Seven of these keep wheels and a swinging arm in their places along the shafts of a school robot, which makes 140,000 a year. Each pushes by hand onto a cross-shaped shaft, 3.4 mm over ribs 1.9 mm wide, and stays there by grip alone; the tightest place is a 6 mm gap between the arm and a fixed plate, both of ABS with 3.6 mm holes for the shaft, where the arm must still swing freely. Side pushes reach about 3.5 N, nothing is oiled, and pupils pull the bushes off again after each course.

It has to grip a shaft and rub dry on ABS, so I choose polyethylene: soft enough to press on by hand, and slippery. The 6 mm gap sets the length at 5.8 mm, with 0.1 mm of play at each end.

The bore is the shaft's own cross, smaller by 0.09 mm over the ribs and 0.04 mm across them. A cone at each end leads the shaft in from either side, so there is no wrong way round.

Both ends are 8 mm flanges, 1.1 mm thick, which cover the 3.6 mm holes well and spread the side push. Between them the body narrows to 6 mm, and a slit 0.8 mm wide lets its two walls spring apart a little as the shaft enters. The mould parts along the axis, so that waist and slit draw, and two slides form the lead-ins and meet in the bore.

The part in CadQuery (millimetres):

```python
"""Bush."""

import cadquery as cq

GRIP, CRUSH = 0.04, 0.09  # interference on whole faces, and on narrow lands or soft polyethylene
LEAD_IN = 0.3
CROSS_D, CROSS_RIB = 3.4, 1.9  # the ribs bear a stalled wheel's 0.22 N m
BUSH_D, BUSH_WAIST, BUSH_L, BUSH_FLANGE, BUSH_SLIT = 8, 6, 5.8, 1.1, 0.8
WAIST_FILLET = 0.5


def cross(length, across=CROSS_D, rib=CROSS_RIB):
    """A length of the kit's shafts."""
    return (
        cq.Workplane("XY")
        .rect(across + 1, rib)
        .extrude(length)
        .union(cq.Workplane("XY").rect(rib, across + 1).extrude(length))
        .intersect(cq.Workplane("XY").circle(across / 2).extrude(length))
    )


def cross_bore(length):
    return cross(length, CROSS_D - CRUSH, CROSS_RIB - GRIP)


def lead_in(z, direction):
    """The cone that opens one end of the bore."""
    return cq.Workplane(
        obj=cq.Solid.makeCone(
            CROSS_D / 2 + LEAD_IN,
            CROSS_RIB / 2,
            (CROSS_D - CROSS_RIB) / 2 + LEAD_IN,
            cq.Vector(0, 0, z),
            cq.Vector(0, 0, direction),
        )
    )


body = (
    cq.Workplane("XZ")
    .moveTo(0, 0)
    .lineTo(BUSH_D / 2, 0)
    .lineTo(BUSH_D / 2, BUSH_FLANGE)
    .lineTo(BUSH_WAIST / 2 + WAIST_FILLET, BUSH_FLANGE)
    .tangentArcPoint((BUSH_WAIST / 2, BUSH_FLANGE + WAIST_FILLET), relative=False)
    .lineTo(BUSH_WAIST / 2, BUSH_L - BUSH_FLANGE - WAIST_FILLET)
    .tangentArcPoint((BUSH_WAIST / 2 + WAIST_FILLET, BUSH_L - BUSH_FLANGE), relative=False)
    .lineTo(BUSH_D / 2, BUSH_L - BUSH_FLANGE)
    .lineTo(BUSH_D / 2, BUSH_L)
    .lineTo(0, BUSH_L)
    .close()
    .revolve(360, (0, 0, 0), (0, 1, 0))
)

slit = cq.Workplane("XY", origin=(0, 0, BUSH_L / 2)).box(
    BUSH_D, BUSH_SLIT, BUSH_L - 2 * BUSH_FLANGE - 1
)

result = (
    body.cut(cross_bore(BUSH_L))
    .cut(lead_in(0, 1))
    .cut(lead_in(BUSH_L, -1))
    .cut(slit)
)
```
